A racing quadcopter needs the plate that joins its four arms, which clamp against its underside, to the circuit boards and four standoffs above. From the plate's centre, M3 standoff screws pass at (±27, ±13.5) mm and M3 board screws at (±10, ±10) mm; the arms' inner M3 screws come from below at (±18.5, ±5.5) mm, pull with 104 N each, and cannot be reached from above once the boards are on. At full thrust the plate also takes 333 N of compression along its length, it works outdoors in dry weather, our shop cannot extract conductive dust, and 300 are needed a year.

Three screw patterns and an in-plane load of 333 N set this plate. It is routed from phenolic laminate, which makes no conductive dust and needs no tooling at 300 a year.

It is 3 mm thick. The inner arm screws get 4.2 mm holes for press nuts, which stay put when the boards hide them. The other eight holes are 3.2 mm, clearance for M3.

The outline is about 63 × 37 mm. Its corners are rounded around the standoff holes and leave about 3 mm of laminate there; between them the sides draw in to 29 mm. A 12 × 9 mm window in the centre saves mass. At that section 29 − 9 = 20 mm of width remains, so the stress is 333 / (20 × 3) = 5.6 MPa, small for this laminate.

CAD program (FreeCAD, mm):

```python
"""Middle plate."""

import math

import FreeCAD as App
import Part
from FreeCAD import Vector

M3_CLEAR = 3.2
PRESS_NUT_HOLE = 4.2
POST_X, POST_Y = 27, 13.5
MIDDLE_T = 3
CORNERS = [(1, 1), (-1, 1), (-1, -1), (1, -1)]  # front left, rear left, rear right, front right
STACK = 20  # the 20 x 20 board pattern
ROOT_X, ROOT_Y = 18.5, 5.5  # inner arm screw
MIDDLE_QUARTER = [(26, 0, 20), (33, 16.5, 4), (26, 18.5, 4), (15, 14.5, 20)]
WINDOW = (12, 9, 3)  # lightening window of the middle plate


def four(x, y):
    return [(sx * x, sy * y) for sx, sy in CORNERS]


def both_sides(half):
    """A left half, from front to rear, and its mirror image."""
    return [*half, *[(x, -y, *rest) for x, y, *rest in reversed(half) if y]]


def all_round(quarter):
    return both_sides([*quarter, *[(-x, y, r) for x, y, r in reversed(quarter)]])


def outline(corners):
    """A face through corners (x, y, radius)."""
    points = [Vector(x, y, 0) for x, y, r in corners]
    arcs = []
    for i, (x, y, r) in enumerate(corners):
        p = points[i]
        to_last = (points[i - 1] - p).normalize()
        to_next = (points[(i + 1) % len(points)] - p).normalize()
        half_angle = to_last.getAngle(to_next) / 2
        setback = r / math.tan(half_angle)
        inward = (to_last + to_next).normalize()
        middle = p + inward * (r / math.sin(half_angle) - r)
        arcs.append((p + to_last * setback, middle, p + to_next * setback))
    edges = []
    for i, (start, middle, end) in enumerate(arcs):
        edges.append(Part.LineSegment(arcs[i - 1][2], start).toShape())
        edges.append(Part.Arc(start, middle, end).toShape())
    return Part.Face(Part.Wire(edges))


def holes(places, diameter):
    return [Part.makeCylinder(diameter / 2, MIDDLE_T + 2, Vector(x, y, -1)) for x, y in places]


plate = outline(all_round(MIDDLE_QUARTER)).extrude(Vector(0, 0, MIDDLE_T))

length, width, radius = WINDOW
window = outline([(x, y, radius) for x, y in four(length / 2, width / 2)])
window.translate(Vector(0, 0, -1))
plate = plate.cut(window.extrude(Vector(0, 0, MIDDLE_T + 2)))

plate = plate.cut(holes([*four(POST_X, POST_Y), *four(STACK / 2, STACK / 2)], M3_CLEAR))
plate = plate.cut(holes(four(ROOT_X, ROOT_Y), PRESS_NUT_HOLE))

result = plate
Part.show(result)
```
